Ears and shoulders of a small robot each have a white disc with a silver ring round it. Design the ring. Heights are from the mouth of the pocket that both lie in.

- The pocket's mouth is 116.8 mm across. Its wall tapers by 16° to a floor 8 mm down.
- The disc is 98 mm across. The underside of its rim lies 2.5 mm above the mouth, and its top edge 4 mm above.
- The disc snaps into the pocket's floor with three hooks, which reach out to a radius of 43 mm. They catch on 45° ramps 0.7 mm high, which only just touch at these heights; the disc presses on whatever lifts its rim further.
- The ring must not rattle, or come out while the disc is in place.
- No fixings may show.

Four per robot make 4,000 a year.

The disc already has hooks, so the ring needs none of its own: it only has to be caught under the disc's rim. I mould it in ABS and paint it silver, apart from the white disc, so no masking is needed.

Outside it is 116 mm across, 0.4 mm clear of the pocket's edge. The pocket narrows downward, so at the rim's lower edge, 0.5 mm below the mouth, 0.26 mm is left. Its face slopes from 4.3 mm high beside the disc to 0.8 mm at the rim, which carries on the disc's low dome. Inside the face is a ledge 3 mm wide at 2.8 mm high, where the disc presses.

Pressed there without support, the thin ring would tilt. A round leg about 2 mm thick therefore runs from the ledge straight down to the pocket's floor. It starts at a radius of 46.5 mm, which keeps it 3.5 mm clear of the hooks.

From foot to ledge the ring is 10.8 mm high. The room between the pocket's floor and the disc's rim is 10.5 mm; a ring of just that height would leave the hooks unsprung, and one moulded slightly short would lie loose and rattle. The leg is therefore 0.3 mm longer, and its foot lies 8.3 mm below the ring's zero height. It lifts ring and disc 0.3 mm, which the ring's heights above include. The hooks' ramps pull both down, and 0.4 mm of their 0.7 mm is left to hold the disc.

The part in CadQuery (millimetres):

```python
"""Disc ring."""

import cadquery as cq

RIB = 2
ROOT_R = 1.2
DISC_R = 58
DISC_RING = 8.5
DISC_RIM = 4
DISC_SUNK = 8
DISC_SEAT = 2.5
DISC_LEDGE = 3
DISC_LIFT = 0.3  # the leg's extra length: in place, ring and disc sit so much higher, and the disc's hooks are sprung

inside = DISC_R - DISC_RING
leg = inside - DISC_LEDGE
section = [
    (leg, DISC_SEAT),
    (leg + 0.2, -DISC_SUNK - DISC_LIFT),
    (leg + RIB - 0.2, -DISC_SUNK - DISC_LIFT),
    (leg + RIB, DISC_SEAT - 1.5),
    (inside + 2, DISC_SEAT - 1.5),
    (DISC_R - 1.5, -0.8),
    (DISC_R, -0.8),
    (DISC_R, 0.5),
    (inside, DISC_RIM),
    (inside, DISC_SEAT),
]

result = (
    cq.Workplane("XZ")
    .polyline(section)
    .close()
    .revolve(360, (0, 0, 0), (0, 1, 0))
    .edges("%CIRCLE")
    .edges(cq.selectors.RadiusNthSelector(3))  # the leg's outer root
    .fillet(ROOT_R / 2)
)
```
